A robot's face is a dark visor, 3 mm thick, with two lit eyes, set flush in a 272 x 70 mm round-ended opening in a plastic cap, and this part holds visor, eyes and lamp boards from behind. Measured from the cap's vertical axis at the height of the opening's middle, the cap's outer face lies at 269.1 mm and its inner face at 266.1, both leaning in by 1 in 50 toward the top; the eyes are 56 mm discs, 9 mm thick, facing outward 22 degrees either side of straight ahead with their fronts at 269, and behind each sits a 78 x 58 x 1.6 mm board on two 2.9 x 9.5 tapping screws, 68 mm apart, whose LEDs need 6 mm to the disc. The cap's lower edge is 43 mm below the opening's middle; use is indoors, for 100 robots a year.

This face is curved and leaning, and two flat seats point 22 degrees to either side of it. At 100 a year that is work for nylon powder printing, which needs no tool and no draft.

The body is a curved sheet 2.3 mm thick, 294 x 84 mm seen from the front, so it laps the opening by 11 mm at the ends and 7 mm above and below. That rim is bonded inside the cap, with 0.2 mm left for the cap's uneven wall, and the visor lies on the middle. Its lower edge stays 1 mm above the cap's.

At each eye a block reaches back to 254 mm from the axis. A 56.6 mm bore takes the disc down to a ledge at 260, which sets its front at 269. Behind the ledge a 52 mm bore lets the light through and gives the LEDs their 6 mm. The board closes the back on two 2.3 mm pilot holes, 8.5 mm deep, for the 7.9 mm of screw that passes the board.

CAD program (build123d, mm):

```python
"""Visor carrier. The cap's axis is z, which counts from the floor: the opening's middle lies at 984. The face looks toward -x."""

from build123d import *

SIDES = (-1, 1)
HALF = 270  # the cap's outer radius at its lower edge
WALL = 3  # formed ABS covers
FREE_SIDE = 0.2  # room at the side of a forming that the tool doesn't shape
DRAFT = 0.02  # slope of thermoformed walls
TAPPING_DEEP = 8.5
CAP_LOW, CAP_TOP, CAP_DOME_R, CAP_EDGE_R = 941, 1089, 925, 10
VISOR_Z, VISOR_L, VISOR_H = 984, 272, 70
EYE_ANGLE = 22
EYE_D = 56
EYE_HOLE = EYE_D + 0.6
EYE_SEAT = 260
EYE_BACK = 254
EYE_BOARD, EYE_SCREW_PITCH = (78, 58), 68
Z_ = Vector(0, 0, 1)


def facing(normal, origin=(0, 0, 0)):
    """An upright plane that looks along normal, with its y up."""
    return Plane(origin, x_dir=Z_.cross(Vector(normal)), z_dir=normal)


def radial(angle=0, z=0, r=0):
    """The upright plane at radius r that looks away from the cap's axis."""
    way = Vector(-1, 0, 0).rotate(Axis.Z, angle)
    return facing(way, way * r + Z_ * z)


def rod(d, start, end, points=((0, 0),), plane=Plane.XY, mode=Mode.ADD):
    """Cylinders square to a plane, between two heights over it."""
    with Locations([plane.location * Pos(u, v, (start + end) / 2) for u, v in points]):
        Cylinder(d / 2, abs(end - start), mode=mode)


def bore(d, start, end, points=((0, 0),), plane=Plane.XY):
    rod(d, start, end, points, plane, Mode.SUBTRACT)


def prism(sketch, start, end, plane=Plane.XY, mode=Mode.ADD):
    """A sketch extruded between two heights over a plane."""
    extrude(plane.offset(start) * sketch, amount=end - start, dir=plane.z_dir, mode=mode)


def rounded(length, width, r, *centres):
    with BuildSketch() as sketch:
        with Locations(*(centres or [(0, 0)])):
            RectangleRounded(length, width, r)
    return sketch.sketch


def cap_body(inset, low=CAP_LOW):
    """The cap as a whole round: a drafted wall under a spherical crown."""
    with BuildPart() as body:
        with BuildSketch(Plane.XZ) as section:
            Polygon((0, low), *[(HALF - inset - (z - CAP_LOW) * DRAFT, z) for z in (low, CAP_TOP + 1)], (0, CAP_TOP + 1), align=None)
            with Locations((0, CAP_TOP - CAP_DOME_R)):
                Circle(CAP_DOME_R - inset, mode=Mode.INTERSECT)
            fillet(section.vertices().sort_by(Axis.X)[-2], CAP_EDGE_R - inset)
        revolve(axis=Axis.Z)
    return body.part


eyes = [radial(side * EYE_ANGLE, VISOR_Z) for side in SIDES]
with BuildPart() as carrier:
    prism(rounded(VISOR_L + 22, VISOR_H + 14, 10), 200, 280, radial(0, VISOR_Z))
    add(cap_body(WALL + 2.5), mode=Mode.SUBTRACT)
    for eye in eyes:
        prism(rounded(EYE_BOARD[0], EYE_BOARD[1] + 4, 8), EYE_BACK, HALF, eye)
    add(cap_body(WALL + FREE_SIDE), mode=Mode.INTERSECT)
    for eye in eyes:
        bore(EYE_HOLE, EYE_SEAT, HALF, plane=eye)
        bore(EYE_D - 4, EYE_BACK, EYE_SEAT, plane=eye)
        bore(2.3, EYE_BACK, EYE_BACK + TAPPING_DEEP, [(s * EYE_SCREW_PITCH / 2, 0) for s in SIDES], eye)

result = carrier.part
```
